In a grapple's jaw lever, a 55 mm pin must stand still while a cylinder and two links turn on it in bushes. This part, 150 a year, stops it from turning. From the pin's axis: the pin ends in a 40 mm spigot, 13 mm long, just outside a link. A 30 mm round peg, parallel to the pin, stands 67 mm away and is welded to the jaw. Bush friction at full thrust can turn the pin with about 790 N m.

There are 27.7 mm from the link to the body's wall. The pin is fitted from outside with this part already on it, and it then passes the body's edge, which lies 30 mm from the pin's axis, about square to the direction of the peg. The welded peg may be a little out of place.

At 67 mm from the axis, 790 N m puts about 12 kN on the peg. A 10 mm plate of S355, laser-cut, takes that and is welded to the preheated pin, before the shank is hardened.

Its pin end is rounded at 27.5 mm, the same as the shank. Anything bigger than 30 mm would catch the body's edge as the pin goes in. Round the 40.2 mm hole there are still 7 mm of plate, and 3 mm of spigot stand out for the weld.

The peg sits in a slot, 35 mm long and 31 mm wide. Across, where the torque acts, it has only 0.5 mm a side. Lengthwise it has 2.5 mm each way, so the peg's welding error doesn't stop the pin from going home. The tail is rounded at 25 mm, which leaves 9.5 mm beside the slot. Straight tangents join the two ends.

The part in CadQuery (millimetres):

```python
"""Base flag."""

from math import acos, cos, sin
import cadquery as cq

WELD_PLAY = 0.2
FLAG_T = 10
PIVOT_SPIGOT = 40
BASE_PIN_D = 55
PEG_AT = 67
FLAG_TAIL_R, FLAG_SLOT = 25, (35, 31)

# The straight sides touch both round ends at this angle from the x axis
base_r = BASE_PIN_D / 2
touch = acos((base_r - FLAG_TAIL_R) / PEG_AT)
base_x, base_y = base_r * cos(touch), base_r * sin(touch)
tail_x, tail_y = PEG_AT + FLAG_TAIL_R * cos(touch), FLAG_TAIL_R * sin(touch)

result = (
    cq.Workplane("XY")
    .moveTo(base_x, base_y)
    .threePointArc((-base_r, 0), (base_x, -base_y))
    .lineTo(tail_x, -tail_y)
    .threePointArc((PEG_AT + FLAG_TAIL_R, 0), (tail_x, tail_y))
    .close()
    .moveTo(0, 0)
    .circle((PIVOT_SPIGOT + WELD_PLAY) / 2)
    .moveTo(PEG_AT, 0)
    .slot2D(*FLAG_SLOT)
    .extrude(FLAG_T)
)
```
